The open side of a dispenser's valve box needs a removable cover that stays in place when a hand pushes its middle with 50 N. The opening is 112 mm wide and 202 mm high between walls of 1.5 mm sheet; its top and bottom walls have 3.4 mm holes 12 mm in from the outer edge, 25 and 90 mm from the box's front, screws can be turned only from outside, and fittings on the bottom wall begin 22 mm in. Service opens the box a few times a year in an indoor workshop, and 400 covers are wanted annually.

A U folded from 1.5 mm DC01 steel closes the opening and brings its own fixing flanges. It is 201.2 mm high and 111.2 mm wide, so it has 0.4 mm at front and rear, and at top and bottom too. A height of 202 mm in an opening of 202 mm would jam with a coat of paint or the usual scatter of folding. The screws draw walls and flanges together.

With that play the flanges slide in between the box's top and bottom walls. They are 20 mm deep, which stops 2 mm short of the fittings and leaves 8 mm of sheet beyond the middle of each screw hole. Nobody can hold a nut inside the closed box. Each flange therefore has two 4.2 mm holes for pressed-in M3 nuts, and the screws enter through the box's walls.

A push of 50 N on the middle of the 201 mm span gives 2.5 N m. On 111 mm of 1.5 mm sheet that is about 60 MPa, so it springs back. The face stays free of screws.

The part in CadQuery (millimetres):

```python
"""Air box lid. Closes the box's left side"""

import cadquery as cq

CLINCH_HOLE = 4.2  # for M3 clinch nuts
SHEET, BEND_R = 1.5, 1.5  # all folded covers
SEAM = 0.4  # between the lid and the box's four walls
COLUMN_D = 115
AIR_H = 205
AIR_D, LID_FLANGE, LID_SCREW_IN, LID_SCREW_Y = COLUMN_D, 20, 12, (25, 90)

low, high = SHEET + SEAM, AIR_H - SHEET - SEAM
width = AIR_D - 2 * (SHEET + SEAM)

inside = (
    cq.Workplane("XY", origin=(SHEET, low, low + SHEET))
    .box(LID_FLANGE, width, high - low - 2 * SHEET, centered=False)
    .edges("|Y and <X")
    .fillet(BEND_R)
)

lid = (
    cq.Workplane("XY", origin=(0, low, low))
    .box(LID_FLANGE, width, high - low, centered=False)
    .edges("|Y and <X")
    .fillet(BEND_R + SHEET)
    .cut(inside)
    .faces(">Z")
    .workplane(origin=(0, 0, 0))
    .pushPoints([(LID_SCREW_IN, y) for y in LID_SCREW_Y])
    .hole(CLINCH_HOLE)
)

result = lid
```
